- This piece holds the two bearings of an upright elbow hinge at the end of a welded boom.
- Datum: lower end of the boom's shell. The shell is 195 mm long, 88.9 mm outside, and bored 79.5 mm after welding; that bore is not accurate enough for a bearing.
- Two 32008 taper roller bearings, 68 mm outside and 19 mm wide, with their cone backs at heights 10 and 190 mm.
- A 50 × 68 × 8 lip seal outside each bearing.
- The rotating sleeves' faces are at heights −4 and 202 mm.
- A 14 mm hole in the shell at height 100 mm gives access for an M6 grease nipple.
- Loads: 3.8 kN m of tilting moment and 1.9 kN downward.
- Cement dust outside. 200 needed a year.

Accurate seats cannot come from the shell's bore, so they go into a turned S355 cartridge that is bonded into it. The 79.2 mm outside leaves 0.15 mm all round for gap-filling retaining compound.

An 88.9 mm collar, 5 mm thick, rests on the shell's upper end and carries the 1.9 kN, so the bond does not hold the weight. The whole piece is 200 mm long and ends flush with the shell below, clear of both sleeves.

Each end is bored 67.98 mm for a press fit, 29 mm deep: 10 mm to the cone's back plus the 19 mm bearing. The seal shares this bore. The 60.3 mm middle bore leaves a shoulder 3.8 mm high behind each cup. The moment puts about 22 kN on each bearing, and the wall round the seats is 5.6 mm, backed by the shell. An M6 hole at mid-length feeds grease between the bearings.

CAD program (CadQuery, mm):

```python
"""Elbow housing, drawn upside down: z = 0 is the collar's outer face, 200 mm above the shell's lower end, and z runs down."""

import cadquery as cq

NIP = 0.02
ELBOW_BEARING = (40, 68, 19, 19, 14.5, 22)  # 32008
HOUSING, HOUSING_COLLAR, HOUSING_Z, HOUSING_TOP = (79.2, 60.325), (88.9, 5), 2550, 2750  # outside and bore; the collar that lies on the shell
ELBOW_INSET = 10
ELBOW_SEAT = ELBOW_INSET + ELBOW_BEARING[2]

length = HOUSING_TOP - HOUSING_Z
low = ELBOW_SEAT
high = ELBOW_SEAT

(outside, bore), (rim, thick), seat = HOUSING, HOUSING_COLLAR, ELBOW_BEARING[1] - NIP
collar = cq.Workplane("XY").circle(rim / 2).extrude(thick)
housing = (
    cq.Workplane("XY")
    .circle(outside / 2)
    .extrude(length)
    .union(collar)
    .faces(">Z")
    .workplane()
    .hole(bore)
    .faces(">Z")
    .workplane()
    .hole(seat, high)
    .faces("<Z")
    .workplane()
    .hole(seat, low)
    .faces("<Z or >Z")
    .edges()
    .chamfer(1)
)
nipple = cq.Workplane("XZ", origin=(0, 0, length / 2)).circle(3).extrude(-outside)  # M6 grease nipple

result = housing.cut(nipple)
```
